In the shoulder of a small industrial arm, this part carries a servo motor's turning to the wave generator of a strain wave gear. Distances run from the motor's mounting face.

- Motor shaft: Ø14, 30 long, with a 5 × 5 × 20 key lying from 8 to 28.
- Lip seal with a 22 mm bore, from 18 to 25. Gear grease lies beyond it and must not reach the motor.
- Ball bearing 25 × 37 × 7, from 44.8 to 51.8. It is the only bearing besides the motor's own.
- Wave generator: bore 14 with a keyway for a 5 mm key, from 51.8 to 72; its hub is Ø28 and faces the bearing. It and the bearing's inner ring must be held endwise.
- About 4 N m at peak, 3,000 rpm.
- The motor must pull off without disturbing the gear.
- 300 a year.

Two machines meet on one line here, so the part is a socket at one end and a journal at the other. It is turned from 42CrMo4 bar. The socket is 14 mm in bore and 28 deep, and the motor slides out of it. Its floor is solid, so grease can't pass through the middle.

The keyway is slotted and runs out into a Ø20 groove at the bottom. That groove lies under the Ø28 section, where 4 mm of wall remains. Outside the socket the part is Ø22 for the seal, with 1.4 mm left at the keyway's corners. The seal's track is hardened and ground, as the lip would wear a groove in soft steel.

The Ø28 shoulder backs the bearing. The Ø25 journal stops 0.3 mm short of the ring's face, and the Ø14 end stops 0.5 mm short of the generator's. An M5 screw and washer in that end therefore clamp generator and inner ring together against the shoulder.

The model, in CadQuery:

```python
"""Input shaft. It lies along z, from the motor toward the gear; the motor's mounting face is at z = 6."""

import cadquery as cq

DRILL_POINT = 0.182
LEAD = 0.5  # lead-in chamfer of seats and spigots
NIP = 0.3  # gap left between two clamping pieces, so that they close on the bearing ring between them at any of its widths

MOTOR_SHAFT, MOTOR_REACH = 14, 30
MOTOR_KEY_SIZE, MOTOR_KEY_PROUD = 5, 2.3
INPUT_HUB = 22
SEAL_AT = 18

GEAR_WIDTH = 14
GEAR_HUB, GEAR_HUB_H = 28, 6.2
GEAR_SHAFT = 14
BEARING_BORE, BEARING_WIDTH = 25, 7  # 6805
MOTOR_PAD_Y = 6
SHOULDER_SEAT = 64  # of the circular spline
KEEPER_Y = SHOULDER_SEAT - GEAR_HUB_H
INPUT_BEARING_Y = KEEPER_Y - BEARING_WIDTH
SPLINE_END = SHOULDER_SEAT + GEAR_WIDTH
INPUT_Y = MOTOR_PAD_Y + 8
INPUT_END = SPLINE_END - 0.5
INPUT_FLOOR, INPUT_RELIEF = MOTOR_PAD_Y + MOTOR_REACH + 6, 7
RELIEF_D = 20
HUB_END = MOTOR_PAD_Y + SEAL_AT + 10

INPUT_KEY_SIZE, INPUT_KEY_LENGTH, INPUT_KEY_SUNK = 5, 16, 3
TAP_SIZE, TAP_PITCH, TAP_DRILL, TAP_DEPTH = 5, 0.8, 4.2, 12

# half section (r, z)
shaft = (
    cq.Workplane("XZ")
    .polyline([
        (INPUT_HUB / 2 - LEAD, INPUT_Y),
        (INPUT_HUB / 2, INPUT_Y + LEAD),
        (INPUT_HUB / 2, HUB_END),
        (GEAR_HUB / 2 - LEAD, HUB_END),
        (GEAR_HUB / 2, HUB_END + LEAD),
        (GEAR_HUB / 2, INPUT_BEARING_Y - LEAD),
        (GEAR_HUB / 2 - LEAD, INPUT_BEARING_Y),
        (BEARING_BORE / 2, INPUT_BEARING_Y),
        (BEARING_BORE / 2, KEEPER_Y - NIP - LEAD),
        (BEARING_BORE / 2 - LEAD, KEEPER_Y - NIP),
        (GEAR_SHAFT / 2, KEEPER_Y - NIP),
        (GEAR_SHAFT / 2, INPUT_END - LEAD),
        (GEAR_SHAFT / 2 - LEAD, INPUT_END),
        (0, INPUT_END),
        (0, INPUT_FLOOR),
        (RELIEF_D / 2, INPUT_FLOOR),  # the keyway runs out in the groove
        (RELIEF_D / 2, INPUT_FLOOR - INPUT_RELIEF),
        (MOTOR_SHAFT / 2, INPUT_FLOOR - INPUT_RELIEF),
        (MOTOR_SHAFT / 2, INPUT_Y + LEAD),
        (MOTOR_SHAFT / 2 + LEAD, INPUT_Y),
    ])
    .close()
    .revolve(360, (0, 0), (0, 1))
)

# keyway of the motor shaft, on -x
keyway = (
    cq.Workplane("XY", origin=(0, 0, INPUT_Y))
    .box(
        MOTOR_SHAFT / 2 + MOTOR_KEY_PROUD,
        MOTOR_KEY_SIZE,
        INPUT_FLOOR - INPUT_RELIEF - INPUT_Y,
        centered=(False, True, False),
    )
    .translate((-MOTOR_SHAFT / 2 - MOTOR_KEY_PROUD, 0, 0))
)

# closed keyway of the wave generator, on -x
keyseat = (
    cq.Workplane(cq.Plane(
        origin=(INPUT_KEY_SUNK - GEAR_SHAFT / 2, 0, (KEEPER_Y + SPLINE_END) / 2),
        xDir=(0, 0, 1),
        normal=(-1, 0, 0),
    ))
    .slot2D(INPUT_KEY_LENGTH, INPUT_KEY_SIZE)
    .extrude(INPUT_KEY_SUNK + 0.5)
)

# blind tapped hole in the gear end
drill_end = -TAP_DEPTH - 2 * TAP_PITCH
tap = (
    cq.Workplane("XZ", origin=(0, 0, INPUT_END))
    .polyline([
        (0, 2),
        (TAP_SIZE / 2, 2),
        (TAP_SIZE / 2, -TAP_DEPTH),
        (TAP_DRILL / 2, -TAP_DEPTH),
        (TAP_DRILL / 2, drill_end),
        (0, drill_end - DRILL_POINT * TAP_DRILL),
    ])
    .close()
    .revolve(360, (0, 0), (0, 1))
)

result = shaft.cut(keyway).cut(keyseat).cut(tap)
```
